A drill press belt cover has a sheet steel lid of about 1.1 kg that swings open by 100° on two hinges; this is the leaf on the lid. With the 3 mm hinge pin's axis as datum, the outside of the lid's wall is 7.1 mm away at pin height and leans 4° further away as it rises. The lid's rim is cut out 42 mm wide there. The pin is a slotted spring pin, 3.3 to 3.5 mm across before it is driven in. The fixed leaf holds it in two knuckles, which lie between 10 and 20 mm to each side of the middle and have an outer radius of 2.7 mm. Each leaf carries half the lid, and must turn freely after the lid has been powder coated. Ten thousand are needed a year.

At 10,000 a year a progressive die makes the leaf complete from 1.21 mm DC01 strip, a soft steel that curls and spot welds well.

An 18 mm foot lies flat on the lid's wall for the welds. An 86° bend with 1.8 mm inside radius allows for the wall's 4° lean and brings the leaf out over the cut-out rim, where it is 40 mm wide.

Only the middle, 19.2 mm wide, goes on to the pin. That leaves 0.4 mm to the fixed knuckle on each side, and 0.24 mm once the facing ends of the knuckles carry 0.08 mm of powder each. A gap of 0.2 mm would shrink to 0.04 mm. The middle curls through 290° to a bore of 3.8 mm, to turn on the pin while the fixed leaf grips it. Between the fixed knuckles the spring pin opens again, to as much as 3.5 mm, and 0.08 mm of powder in the bore takes up another 0.16 mm. A bore of 3.2 mm, enough for a plain 3 mm pin in an uncoated leaf, would be 0.46 mm too small and bind. A curled bore also varies by about 0.1 mm, which brings the need to 3.76 mm. Beside the curl the leaf stops 3.1 mm short of the pin's axis. Its underside lies 1.9 mm above the axis, so its nearest edge is 3.6 mm away, 0.9 mm clear of the neighbouring knuckles. The foot's free corners are rounded 2 mm.

The model, in build123d:

```python
"""Lid hinge."""

import math
from build123d import *

COVER_Y = (-81.5, 81.5)
COVER_SLOPE = 4
HINGE_Y = 88.6
HINGE_L = 40
HINGE_T = 1.21
HINGE_PIN_D = 3
KNUCKLE_L = 20
HINGE_FOOT = 18
HINGE_BEND_R = 1.8
HINGE_GAP = 3.1
KNUCKLE_PLAY = 0.8  # in the bore: the spring pin opens to 3.5 between the fixed knuckles, and powder coat takes 0.16
KNUCKLE_GAP = 0.4  # to the fixed knuckle on each side, before coating
KNUCKLE_CURL = 290
TAB_R = 2
REAR = (1, 0, 0)


def tan(angle):
    return math.tan(math.radians(angle))


def polar(r, angle):
    return r * math.cos(math.radians(angle)), r * math.sin(math.radians(angle))


def about(middle, size):
    return middle - size / 2, middle + size / 2


def bent_strip(start, heading, t, run):
    """A section in (y, z). The run lists its flats (length) and bends (angle, inside radius); the metal lies left of the heading."""
    with BuildSketch(Plane.YZ) as sketch:
        with BuildLine():
            ends = []
            for left in (0, t):
                first = Vector(start) + polar(left, heading + 90)
                edge = PolarLine(first, run[0], heading)
                for step in run[1:]:
                    if isinstance(step, tuple):
                        edge = JernArc(edge @ 1, edge % 1, step[1] + (t - left if step[0] > 0 else left), step[0])
                    else:
                        edge = Line(edge @ 1, edge @ 1 + (edge % 1) * step)
                ends.append((first, edge @ 1))
            for pair in zip(*ends):
                Line(*pair)
        make_face()
    return sketch.sketch


def wall_y(z, skin=0.0):
    """Half the cover's width at a height above or below the pin's axis, skin inside its outer face."""
    return COVER_Y[1] - abs(z) * tan(COVER_SLOPE) - skin


def hinge_strip(bore, reach, *more):
    """Down the cover's wall and out over its rim, to reach from the pin on the x axis."""
    corner, angle = Vector(wall_y(bore / 2) - HINGE_Y, bore / 2), 90 - COVER_SLOPE
    setback = (HINGE_BEND_R + HINGE_T) * tan(angle / 2)
    return dict(start=tuple(corner + polar(HINGE_FOOT, 180 - angle))[:2], heading=-angle, t=HINGE_T, run=[HINGE_FOOT - setback, (angle, HINGE_BEND_R), reach - corner.X - setback, *more])


def knuckle_strip(bore):
    return hinge_strip(bore, 0, (-KNUCKLE_CURL, bore / 2))


def strip_between(strip, xs):
    extrude(Pos(min(xs), 0, 0) * bent_strip(**strip), abs(xs[1] - xs[0]), dir=REAR)


def tab_corners(builder, axis):
    """The two short edges at the end that lies furthest along the axis."""
    return builder.edges().filter_by(lambda edge: edge.length < 1.5 * HINGE_T and edge.geom_type == GeomType.LINE).sort_by(axis)[-2:]


bore = HINGE_PIN_D + KNUCKLE_PLAY
with BuildPart() as leaf:
    strip_between(hinge_strip(bore, -HINGE_GAP), about(0, HINGE_L))
    strip_between(knuckle_strip(bore), about(0, KNUCKLE_L - 2 * KNUCKLE_GAP))
    fillet(tab_corners(leaf, Axis.Z), TAB_R)

result = leaf.part
```
